This part joins the handle of a grinder's rapid lever to the valve stem that it turns, and carries the pin that stops the swing. From the bed's ledge, a fixed ring reaches up to 14 mm and has an arc groove 4.1 mm wide, 7 mm deep and 45 degrees long at a radius of 11 mm; the 14 mm stem stands up to 33 mm, with a 6.2 mm cross hole at 24 mm for the tip of the M8 handle rod, which at rest points 102 degrees clockwise, seen from above, from the groove's end where the pin then lies, and a spring turns the stem back with 0.6 to 0.9 N·m. The groove runs clockwise from that end, and the hand pushes the rod's ball 95 mm from the stem's axis. Table dogs pass 27 mm behind the stem's axis, coolant splashes the ledge, and 20 pieces are needed a year.

The hub has to tie rod, stem and stop pin together in little room, so it is a plain turned cap of C45, 34 mm across and 26 mm high, blackened. It clears the table's dogs by 27 − 17 = 10 mm.

A blind 14 mm bore, 20 mm deep, fits over the stem. The closed top, 6 mm thick, keeps coolant that falls on the hub from running down along it. What creeps in under the hub still can, so the ring's top and groove must be filled with water-resistant grease before the hub goes on. The M8 thread for the rod goes through one wall only, where it has 10 mm of length, and the rod's tip passes on into the stem. That one rod fixes the hub in both turn and height.

The 4 mm hole for the stop pin lies at 11 mm radius, between the bore and the rim, with 2 mm of metal inside and 4 mm outside. At rest the spring loads the pin with 0.6 N·m / 11 mm = 55 N. A hand that pushes the ball with 100 N against the groove's far end loads it far more: (100 N × 95 mm − 0.9 N·m) / 11 mm = 780 N, which is 62 MPa of shear in the 4 mm pin, and steel bears that. The underside is drawn 0.05 mm above the fixed ring, but the rod's 5.96 mm tip has 0.12 mm of play each way in the cross hole, so the hub may settle on the ring and slide there, which its small weight allows. The top edge is rounded by 4 mm for the hand.

The part in build123d (millimetres):

```python
"""Lever hub."""

import math
from build123d import *

X, Y, Z = Vector(1, 0, 0), Vector(0, 1, 0), Vector(0, 0, 1)
ADD, CUT = Mode.ADD, Mode.SUBTRACT
STANDING = (Align.CENTER, Align.CENTER, Align.MIN)


def facing(at, way, across=None):
    """A place whose z points along way, and whose x points along across."""
    way = Vector(way)
    return Plane(at, x_dir=across or (Y * way.X if abs(way.X) > 0.99 else X), z_dir=way).location


def polar(radius, angle, centre=(0, 0)):
    return (centre[0] + radius * math.cos(math.radians(angle)), centre[1] + radius * math.sin(math.radians(angle)))


LEVER_STEM = 14
LEVER_ANGLE = -12
LEVER_BASE_H = 14
LEVER_HUB_H = 26
LEVER_PIN = Pos(*polar(11, 90), LEVER_BASE_H - 6)  # runs in an arc groove of the base
LEVER_ROD = Rot(0, 0, LEVER_ANGLE) * facing((0, 0, LEVER_BASE_H + 10), X)


def copies(piece, places, frame=Location()):
    return [frame * place * piece for place in places]


def outline(points):
    """A sketch through the corners (u, v) or (u, v, radius)."""
    area = sum(a[0] * b[1] - b[0] * a[1] for a, b in zip(points, [*points[1:], points[0]]))
    with BuildSketch() as sketch:
        Polygon(*[p[:2] for p in (points if area > 0 else points[::-1])], align=None)
        for u, v, *radius in points:
            if radius and radius[0]:
                fillet(sketch.vertices().sort_by_distance((u, v, 0))[0], radius[0])
    return sketch.sketch


def boss(d, places, way, length, mode=ADD):
    """Cylinders from a point, or from each of a list, along a way."""
    with Locations(*[Plane(at, z_dir=way).location for at in (places if isinstance(places, list) else [places])]):
        Cylinder(d / 2, length, align=STANDING, mode=mode)


def bore(d, places, way, depth):
    boss(d, places, way, depth, CUT)


def turn(profile, axis=Z, mode=ADD, at=(0, 0, 0)):
    """Revolves the corners (place along the axis, radius[, fillet]) about the axis through at."""
    plane = Plane(at, x_dir=axis, z_dir=Y if axis is Z else Z)
    revolve(plane.location * outline(profile), Axis(at, axis), mode=mode)


def steps(start, *lands, hole=0, edge=0):
    """A turned profile from start: each land is (diameter, where it ends); edge chamfers both ends."""
    points, place = [], start
    for d, end in lands:
        points, place = [*points, (place, d / 2), (end, d / 2)], end
    if edge:
        first, last = points[0][1], points[-1][1]
        points = [(start, first - edge), (start + edge, first), *points[1:-1], (place - edge, last), (place, last - edge)]
    return [(start, hole / 2), *points, (place, hole / 2)]


def holes(profile, places):
    with BuildPart() as hole:
        turn(profile)
    return copies(hole.part, places)


def sink(profile, places):
    """Cuts a stepped hole at each place."""
    add(holes(profile, places), mode=CUT)


top = LEVER_BASE_H + LEVER_HUB_H
with BuildPart() as hub:
    turn([(LEVER_BASE_H + 0.05, 0), (LEVER_BASE_H + 0.05, 17), (top, 17, 4), (top, 0)])
    bore(LEVER_STEM, (0, 0, LEVER_BASE_H), Z, 20)
    bore(4, tuple(LEVER_PIN.position), Z, 18)
    sink(steps(0, (8, 18)), [LEVER_ROD])

result = hub.part
```
